Design the right half of a 2 m glider's wing, controls included. In mm: x aft from the nose, y outboard, z up from the belly.

- Tip at y 1000; area at least 0.155 m². The root lies between x 270 and 480. It sits on a flat at z 118 from x 282 aft, ahead of which the hull slopes up to z 123.
- Lift at 6 g is 55 N. Carbon tubes carry the bending, on an axis at x 352, z 128: 11 in diameter to y 310, then 10 to y 780. They are glued in, and a loose joiner, 10 in diameter, runs 250 into the larger one from the root.
- Clamp posts, 6 in diameter, pass through at x 301 and 452, y 12.
- A flap moves 35° down, and an aileron 20° each way.
- Two servos, 22.8 × 12.2, lie on their sides with shafts at x 385. They drive horns at y 247 and 636, and must be replaceable. Their leads run to the root.
- A thin film will close the underside, with windows at the servos and, for their leads, at the root.
- Lightness matters most; hand work must be small. 10,000 a year.

Steam-moulded bead foam gives wing, flap and aileron in one shot. The available grade weighs 150 kg/m³, and a solid panel of 2.7 litres would weigh 0.41 kg, so I hollow it from below. That leaves a 3 mm roof, nine ribs about 3 mm thick, and solid foam for the first 26 mm, where the clamps press.

The section has the top of a Clark Y on a bottom that is flat from 5% of the chord, which sits on the hull and lets the film lie flat. Everything inside opens downward: the tube channel, servo pockets and lead groove. The lower mould half forms them all without slides, and servos and tubes are laid in from one side.

The hinges are foam webs 0.6 mm thick at x 441, between two vee grooves. The lower vee opens 40° in all, so the flap can go down 35° before its flanks meet; the upper opens 20°, for the aileron. The trailing edge is 3 mm, so that the beads fill it. They don't fill a web of 0.6 mm, so the mould's ridges stop 1.2 mm short of each vee's floor and leave the webs 3 mm thick. Heated bars with the vees' shape then press them to 0.6 mm in one stroke. The program draws the wing after pressing.

CAD program (FreeCAD, mm):

```python
"""Right wing."""

import math
import FreeCAD as App
import Part
from FreeCAD import Vector

SPAN = 2000
DRAFT = 1
WING_SEAT = 118
CLARK_X = (0, 1.25, 2.5, 5, 10, 20, 30, 40, 50, 60, 70, 80, 90, 100)
CLARK_TOP = (3.5, 5.45, 6.5, 7.9, 9.6, 11.36, 11.7, 11.4, 10.52, 9.15, 7.35, 5.22, 2.8, 0.12)
CLARK_BOTTOM = (3.5, 1.45, 0.7, 0)
TRAILING_EDGE = 3  # the thinnest wall that foam fills
WING = [(0, 274, 478, 0), (440, 295, 484, 0), (860, 321, 474, 0)]  # y, leading edge, trailing edge, rise
WING_TIP = [WING[-1], (890, 333, 477, -2), (920, 352, 482, -3), (948, 379, 485, -0.5), (972, 412, 486, 8), (989, 446, 486, 18), (SPAN / 2, 472, 485, 26)]
HINGE_X, HINGE_Z = 441, 122.5
FLAP, AILERON = (70, 411), (452, 858)
FLAP_HORN, AILERON_HORN = 247, 636
WEB, WEB_LAND, END_SLOT = 0.6, 2.5, 1.5  # foam hinge: its web is moulded 3 thick, and hot bars press it to this
WING_SCREWS, WING_SCREW_Y = (301, 452), 12
POST_D = 6
JOINER = (352, 128, 10, 500)  # x, z, diameter, length
JOINER_HOLE = 3  # in the top of each root
SLEEVE_D, SLEEVE_LENGTH = 11, 310
SPAR = (10, 0.5, 530)  # diameter, wall, length: it is glued into the sleeve, and its end stops the joiner
ROOF, SKIN, RIB, LEDGE, BAYS, SADDLE = 3, 0.075, 3.1, 4, 10, 7
HOLLOW_REAR = 433
HOLLOW_START = 26
HOLLOW_END = 856
LEAD_GROOVE = (407, 13, 6.5)  # x, width, depth: a plug and socket lie in it beside a lead
WIRE_R = 1.8
Z_CROSS = 2.8
HORN_BASE = (11, 12)
HORN_GRIP = 6
HORN_AFT = 9
HORN_SCREWS = [(1, -3.4), (1, 3.4)]
HORN_BOSS = 3.6
WING_SERVO_X = 385
SERVO_L = 22.8
SERVO_W = 12.2
SERVO_EARS = 32.3
SERVO_EAR_T = 2.5
SERVO_UP = 6.8
SERVO_DOWN = 15.9
SERVO_AXIS = 6.1
ARM_TOP, ARM_T = 15, 1.5
SERVO_MID = SERVO_AXIS - SERVO_L / 2
SPAR_START = JOINER[3] / 2 + 0.2


def tan(degrees):
    return math.tan(math.radians(degrees))


def between(rows, at):
    """The row of a table at a station, on straight lines."""
    a, b = next((pair for pair in zip(rows, rows[1:]) if at <= pair[1][0]), rows[-2:])
    return [p + (q - p) * (at - a[0]) / (b[0] - a[0]) for p, q in zip(a, b)]


def running_sums(lengths):
    sums = [0.0]
    for length in lengths:
        sums.append(sums[-1] + length)
    return sums


def faired(rows, step):
    """More rows, on curves that pass through the given ones and never overshoot them."""
    spans = [max(math.dist(a[:2], b[:2]), math.dist(a[2:4], b[2:4])) for a, b in zip(rows, rows[1:])]
    rates = [[(q - p) / h for p, q in zip(a, b)] for a, b, h in zip(rows, rows[1:], spans)]
    inner = [[3 * (g + h) / ((g + 2 * h) / p + (2 * g + h) / q) if p * q > 0 else 0 for p, q in zip(a, b)] for a, b, g, h in zip(rates, rates[1:], spans, spans[1:])]
    slopes, starts = [rates[0], *inner, rates[-1]], running_sums(spans)
    marks = [0]
    while marks[-1] < starts[-1]:  # close together where the rows are, and opening out gently
        marks.append(marks[-1] + min(step, *(0.7 * h + 0.15 * max(s - marks[-1], marks[-1] - s - h, 0) for s, h in zip(starts, spans))))
    out = []
    for mark in (m * starts[-1] / marks[-1] for m in marks):
        k = min(sum(s <= mark for s in starts), len(spans)) - 1
        h, t = spans[k], (mark - starts[k]) / spans[k]
        out.append([(1 + 2 * t) * (1 - t) ** 2 * a + t * (1 - t) ** 2 * h * p + t * t * (3 - 2 * t) * b + t * t * (t - 1) * h * q for a, b, p, q in zip(rows[k], rows[k + 1], slopes[k], slopes[k + 1])])
    return out


def spline(points, parameters):
    curve = Part.BSplineCurve()
    curve.interpolate(Points=points, Parameters=parameters)
    return curve.toShape()


def prism(points, way):
    """A polygon, extruded."""
    return Part.Face(Part.makePolygon(points + points[:1])).extrude(way)


def rod(start, end, d):
    """A round bar between two points."""
    way = Vector(*end) - Vector(*start)
    return Part.makeCylinder(d / 2, way.Length, Vector(*start), way)


def block(x0, x1, y0, y1, z0, z1):
    return Part.makeBox(x1 - x0, y1 - y0, z1 - z0, Vector(x0, y0, z0))


def round_rect(x0, x1, y0, y1, z, radius):
    centres = [(x1 - radius, y1 - radius), (x0 + radius, y1 - radius), (x0 + radius, y0 + radius), (x1 - radius, y0 + radius)]
    arcs = [Part.makeCircle(radius, Vector(x, y, z), Vector(0, 0, 1), 90 * k, 90 * k + 90) for k, (x, y) in enumerate(centres)]
    edges = []
    for a, b in zip(arcs, arcs[1:] + arcs[:1]):
        edges += [a, Part.makeLine(a.Vertexes[-1].Point, b.Vertexes[0].Point)]
    return Part.Wire(edges)


def mound(x0, x1, half, z0, z1, taper, radius, y=0):
    """A drafted block with round corners, x0 to x1 by twice half at z1, and wider towards z0."""
    grow = abs(z1 - z0) * tan(taper)
    rims = [round_rect(x0 - g, x1 + g, y - half - g, y + half + g, z, radius + g) for z, g in ((z0, grow), (z1, 0))]
    return Part.makeLoft(rims, True, True)


def wing_top(x, y):
    """Height of the wing's upper surface."""
    _, le, te, _ = between(WING, abs(y))
    share = 100 * (x - le) / (te - le)
    return WING_SEAT + between(CLARK_FAIRED, share)[1] * (te - le) / 100 + TRAILING_EDGE * (share / 100) ** 2


CLARK_FAIRED = [row[:2] for row in faired([(x, z, x, z) for x, z in zip(CLARK_X, CLARK_TOP)], 2)]


def airfoil_depth(chord):
    """What a section's heights are per cent of: short tip chords are kept thick enough to mould."""
    return max(chord, 0.7 * chord + 20)


def airfoil(y, le, te, rise):
    chord = te - le
    depth = airfoil_depth(chord)

    def point(x, z, extra=0):
        return Vector(le + chord * x / 100, y, WING_SEAT + rise + depth * z / 100 + extra * (x / 100) ** 2)

    bottom, top = list(zip(CLARK_X, CLARK_BOTTOM))[:0:-1], list(zip(CLARK_X, CLARK_TOP))
    lower = [point(x, z) for x, z in bottom]
    upper = [point(x, z, TRAILING_EDGE) for x, z in top]
    outline = bottom + top
    marks = running_sums(math.dist(a, b) for a, b in zip(outline, outline[1:]))
    heel = point(100, 0)
    return Part.Wire([spline(lower + upper, marks), Part.makeLine(upper[-1], heel), Part.makeLine(heel, lower[0])])


def wing_tip_rows():
    return [row[:2] + row[3:] for row in faired([(row[0], row[1], row[0], *row[2:]) for row in WING_TIP], 14)]


def hinge_groove(x, z, y0, y1, way, flank):
    """One side of a foam hinge: a vee along y that leaves the web."""
    floor, deep = z + way * WEB / 2, 14
    near, far = WEB_LAND / 2, WEB_LAND / 2 + deep * tan(flank)
    return prism([Vector(x - near, y0, floor), Vector(x + near, y0, floor), Vector(x + far, y0, floor + way * deep), Vector(x - far, y0, floor + way * deep)], Vector(0, y1 - y0, 0))


def horn_pocket(place):
    """The flat for a horn's backplate, and the holes for the backplate's bosses."""
    long, wide = (size / 2 + 0.3 for size in HORN_BASE)
    cuts = [mound(-HORN_AFT, long, wide, -HORN_GRIP - 8, -HORN_GRIP, 2, 1)]
    cuts += [rod((x, y, -HORN_GRIP - 1), (x, y, 1), HORN_BOSS + 0.2) for x, y in HORN_SCREWS]
    return [cut.transformed(place.toMatrix()) for cut in cuts]


def wing_horn_place(y):
    return App.Placement(Vector(HINGE_X + HORN_AFT, y, WING_SEAT), App.Rotation(Vector(1, 0, 0), 180))


def wing_rod_offset():
    """From the plane of a horn to the middle of the servo arm that drives it."""
    return WIRE_R + Z_CROSS


def servo_ears_y(horn_y):
    return horn_y + wing_rod_offset() + ARM_TOP - ARM_T / 2


def wing_pockets():
    """What the lower half of the mould forms in a right wing: the channel for sleeve and spar, servo pockets and lead groove."""
    under, deep = WING_SEAT - 2, WING_SEAT + SERVO_W
    pockets = []
    x, z = JOINER[:2]
    for d, y0, y1 in ((SLEEVE_D, -5, SLEEVE_LENGTH + 0.3), (SPAR[0], SPAR_START, SPAR_START + SPAR[2] + 0.3)):
        flare = d / 2 + (z - under) * tan(DRAFT)
        left, right = Vector(x - d / 2, y0, z), Vector(x + d / 2, y0, z)
        arch = Part.Arc(left, Vector(x, y0, z + d / 2), right).toShape()
        sides = Part.makePolygon([right, Vector(x + flare, y0, under), Vector(x - flare, y0, under), left])
        pockets.append(Part.Face(Part.Wire([arch, *sides.Edges])).extrude(Vector(0, y1 - y0, 0)))
    x, width, depth = LEAD_GROOVE
    for horn_y in (FLAP_HORN, AILERON_HORN):
        ears, mid = servo_ears_y(horn_y), WING_SERVO_X + SERVO_MID
        low, high = ears - SERVO_UP, ears + SERVO_DOWN
        pockets.append(mound(mid - SERVO_L / 2, mid + SERVO_L / 2, (high - low) / 2 + 0.1, under, deep, DRAFT, 0.5, (low + high) / 2))
        pockets.append(mound(mid - SERVO_EARS / 2 - 0.3, mid + SERVO_EARS / 2 + 0.3, SERVO_EAR_T / 2 + 0.3, under, deep + 0.2, DRAFT, 0.5, ears - SERVO_EAR_T / 2))
        pockets.append(mound(WING_SERVO_X - 11, WING_SERVO_X + 11, 6.5, under, deep + 0.2, DRAFT, 2, low - 6))
        pockets.append(mound(WING_SERVO_X, x + 1, 3, under, deep - 3, DRAFT, 1, high - 4))
    last = servo_ears_y(AILERON_HORN) + SERVO_DOWN
    return pockets + [mound(x - width / 2, x + width / 2, (last + 5) / 2, under, WING_SEAT + depth, 3, 1, (last - 5) / 2)]


def servo_bay(horn_y):
    """Front, rear, inner and outer end of the room that a wing servo, its arm and its plug take."""
    ears, mid = servo_ears_y(horn_y), WING_SERVO_X + SERVO_MID
    return mid - SERVO_EARS / 2 - 0.5, LEAD_GROOVE[0] + LEAD_GROOVE[1] / 2 + 0.5, ears - SERVO_UP - 13, ears + SERVO_DOWN + 0.5


def skin_front(y):
    """Where the flat of the underside begins."""
    _, le, te, _ = between(WING, abs(y))
    return le + (te - le) * CLARK_X[len(CLARK_BOTTOM) - 1] / 100 + 0.5


def skin_outline():
    stations = (-5, WING[1][0], HOLLOW_END + LEDGE)
    rear = HOLLOW_REAR + LEDGE
    return [(skin_front(y), y) for y in stations] + [(rear, stations[-1]), (rear, stations[0])]


def hollow_section(y):
    front, under = skin_front(y) + LEDGE, WING_SEAT - 2
    stations = [front + (HOLLOW_REAR - front) * (k / 8) ** 1.5 for k in range(9)]
    roof = [Vector(x, y, wing_top(x, y) - (ROOF + 0.1) * math.hypot(1, (wing_top(x + 2, y) - wing_top(x - 2, y)) / 4)) for x in stations]
    feet = [Vector(p.x + way * (p.z - under) * tan(DRAFT), y, under) for p, way in ((roof[-1], 1), (roof[0], -1))]
    corners = [roof[-1], *feet, roof[0]]
    return Part.Wire([spline(roof, [float(k) for k in range(9)]), *(Part.makeLine(a, b) for a, b in zip(corners, corners[1:]))])


def wing_hollow():
    """The bays of a right wing: all under the roof but the solid root, ribs, the spar's saddle and the servos' blocks."""
    def wall(x0, x1, y0, y1):
        return mound(x0, x1, (y1 - y0) / 2, WING_SEAT + 30, WING_SEAT - 3, 0.6, 1, (y0 + y1) / 2)

    walls = [wall(250, 470, -5, HOLLOW_START), wall(250, 470, HOLLOW_END, HOLLOW_END + 10)]
    walls += [wall(250, 470, y - RIB / 2, y + RIB / 2) for y in (HOLLOW_END * k / BAYS for k in range(1, BAYS))]
    walls += [wall(JOINER[0] - SADDLE / 2, JOINER[0] + SADDLE / 2, -5, SPAR_START + SPAR[2])]
    walls += [wall(x0 - RIB, x1 + RIB, y0 - RIB, y1 + RIB) for x0, x1, y0, y1 in map(servo_bay, (FLAP_HORN, AILERON_HORN))]
    return Part.makeLoft([hollow_section(row[0]) for row in WING], True, True).cut(walls)


def wing_panel():
    wing = Part.makeLoft([airfoil(*row) for row in WING], True, True)
    tip = Part.makeLoft([airfoil(*row) for row in wing_tip_rows()], True, False, False, 8)
    wing = wing.fuse(tip).removeSplitter()
    for y0, y1 in (FLAP, AILERON):
        wing = wing.cut([hinge_groove(HINGE_X, HINGE_Z, y0, y1, 1, 10), hinge_groove(HINGE_X, HINGE_Z, y0, y1, -1, 20)])
        wing = wing.cut([block(HINGE_X - WEB_LAND / 2, 500, y - END_SLOT / 2, y + END_SLOT / 2, WING_SEAT - 5, WING_SEAT + 20) for y in (y0, y1)])
    for y in (FLAP_HORN, AILERON_HORN):
        wing = wing.cut(horn_pocket(wing_horn_place(y)))
    wing = wing.cut(wing_hollow())
    wing = wing.cut(prism([Vector(x, y, WING_SEAT + SKIN) for x, y in skin_outline()], Vector(0, 0, -2)))
    for pocket in wing_pockets():
        wing = wing.cut(pocket)
    wing = wing.cut([rod((x, WING_SCREW_Y, WING_SEAT - 1), (x, WING_SCREW_Y, WING_SEAT + 30), POST_D + 0.4) for x in WING_SCREWS])
    wing = wing.cut(rod((JOINER[0], WING_SCREW_Y, JOINER[1]), (JOINER[0], WING_SCREW_Y, WING_SEAT + 30), JOINER_HOLE))
    return wing.removeSplitter()


result = wing_panel()
Part.show(result)
```
